The ram links the piston of a hydraulic jack to the threaded sleeve at its top, and slides out through the jack's cap. It carries 196 kN in compression at full load and 218 kN when the overload valve opens.

Heights start at the piston's shoulder, on which the ram stands.

- Piston: a 36.08 mm spigot, 15 mm tall, rises from the shoulder and is a press fit.
- Sleeve: 44.08 mm outside, 33 mm tall, also pressed in, with its top flush with the ram's at 158 mm. Its lower edge is bevelled to 43.2 mm.
- Extension screw: it runs down through the sleeve to 58 mm, and a 32 mm long cross pin near its lower end turns and travels with it.
- Cap: a 50 mm bore with an O-ring, through which the ram slides 148 mm.

It works in oil and damp workshop air. Annual need: 3,000.

An extension screw has to disappear inside the ram, so it is a tube: 49.85 mm outside, 34.9 mm bore, 158 mm long. The bore leaves about 1.5 mm at each end of the screw's 32 mm cross pin.

Each end is bored out as a press seat with 0.08 mm of interference. The lower one is 36 mm across and 17 mm deep, 2 mm deeper than the piston's spigot, so the load enters through the ram's end face. The upper one is 44 mm across and 33 mm deep, and the sleeve stands on its floor.

That floor is the most heavily loaded place. Between the bore and the sleeve's bevel there are 508 mm², so 196 kN gives 386 MPa, and 218 kN gives 429 MPa. S355 would yield, so the ram is 42CrMo4.

It is turned from tube, then ground and hard chromed, for a smooth face against the O-ring and protection from damp.

CAD program (OpenSCAD, mm):

```openscad
// Ram.

$fn = 96;

RAM_D = 49.85;
RAM_BORE = 34.925;
RAM_L = 158;
RAM_CHAMFER = 0.4;
PISTON_SEAT = 36;
SLEEVE_SEAT = 44;
SLEEVE_H = 33;  // the sleeve stands on the floor of its seat, flush with the ram's end
RAM_SEATS = [[PISTON_SEAT, 17], [SLEEVE_SEAT, SLEEVE_H]];

module ram() {
    r = RAM_D / 2;
    bore = RAM_BORE / 2;
    c = RAM_CHAMFER;
    low = RAM_SEATS[0];
    high = RAM_SEATS[1];

    rotate_extrude()
        polygon([
            // outside, with its chamfered rims
            [r - c, 0],
            [r, c],
            [r, RAM_L - c],
            [r - c, RAM_L],
            // sleeve seat
            [high[0] / 2 + c, RAM_L],
            [high[0] / 2, RAM_L - c],
            [high[0] / 2, RAM_L - high[1]],
            // bore
            [bore, RAM_L - high[1]],
            [bore, low[1]],
            // piston seat
            [low[0] / 2, low[1]],
            [low[0] / 2, c],
            [low[0] / 2 + c, 0]
        ]);
}

ram();
```
